- Role: connects a stainless bellows to the inlet of a vacuum booster pump.
- Datum: the inlet's axis and the pump's top face.
- Pump: a plain flange 265 mm across with a 150 mm bore; eight M12 threads, 18 mm deep, on a 225 mm circle, the first at 22.5°. Bolts are 35 mm long. An O-ring, 165 mm inside with a 3 mm cord, seals the joint.
- Bellows: its end, 150 mm outside and 146 mm inside, is welded on 70 mm above the pump's face.
- A 20 mm round stay is welded upright beside the bellows, 120 mm from the axis at 135°. It takes the 2 kN with which the bellows pulls under vacuum.
- Vacuum inside, some graphite dust.
- Number a year: 3.

With a plain pump flange, the adapter has to hold the O-ring. Its groove, 4 mm wide and 2.3 mm deep, squeezes the 3 mm cord by 23%.

It is turned from a 304 ring, which gives the sealing face, groove, bore and neck their common axis; the bolt holes are drilled. The flange is 18 mm thick, so the 35 mm bolts enter the pump by 17 mm of its 18.

The neck reaches up to the bellows at 70 mm. It is 180 mm across, which leaves 12 mm beside the bolt heads for a spanner. Its wall is thicker than vacuum asks, so an 8 mm chamfer thins the top to a 10 mm ring, where the thin bellows is welded. The bore is 144 mm, just inside the bellows' end.

The stay stands midway between two bolts, on the flange's upper side.

The model, in build123d:

```python
"""Booster adapter."""

from math import cos, radians, sin
from build123d import *

RING_CORD, RING_GROOVE = 3, (4, 2.3)
BOOSTER_FLANGE, BOOSTER_FLANGE_T, BOOSTER_CIRCLE, BOOSTER_BORE, BOOSTER_RING = 265, 18, 225, 150, 165  # DN150
ADAPTER_NECK, ADAPTER_H = 180, 70
CLEAR = {5: 5.5, 6: 6.6, 8: 9, 10: 11, 12: 13.5, 16: 17.5, 20: 22}
LOW = (Align.CENTER, Align.CENTER, Align.MIN)


def polar(r, angle):
    return r * cos(radians(angle)), r * sin(radians(angle))


def circle(d, count, start=0):
    return [polar(d / 2, start + 360 * k / count) for k in range(count)]


def outline(points, plane=Plane.XY):
    with BuildSketch(plane) as sketch:
        Polygon(*points, align=None)
    return sketch.sketch


def boss(d, z0, z1, xy=(0, 0), mode=Mode.ADD):
    with Locations((*xy, min(z0, z1))):
        Cylinder(d / 2, abs(z1 - z0), align=LOW, mode=mode)


def bores(d, z0, z1, points=((0, 0),)):
    with Locations(*[(*p, min(z0, z1)) for p in points]):
        Cylinder(d / 2, abs(z1 - z0), align=LOW, mode=Mode.SUBTRACT)


def ring_groove(bore, z, way=-1):
    """The face groove for an O-ring of that bore."""
    r, (wide, deep) = (bore + RING_CORD) / 2, RING_GROOVE
    revolve(outline([(r - wide / 2, z), (r + wide / 2, z), (r + wide / 2, z + way * deep), (r - wide / 2, z + way * deep)], Plane.XZ), axis=Axis.Z, mode=Mode.SUBTRACT)


BOOSTER_BOLTS = circle(BOOSTER_CIRCLE, 8, 22.5)

with BuildPart() as piece:
    boss(BOOSTER_FLANGE, 0, BOOSTER_FLANGE_T)
    boss(ADAPTER_NECK, 0, ADAPTER_H)
    chamfer(piece.edges().group_by(Axis.Z)[-1], 8)
    bores(BOOSTER_BORE - 6, 0, ADAPTER_H)
    bores(CLEAR[12], 0, BOOSTER_FLANGE_T, BOOSTER_BOLTS)
    ring_groove(BOOSTER_RING, 0, 1)

result = piece.part
```
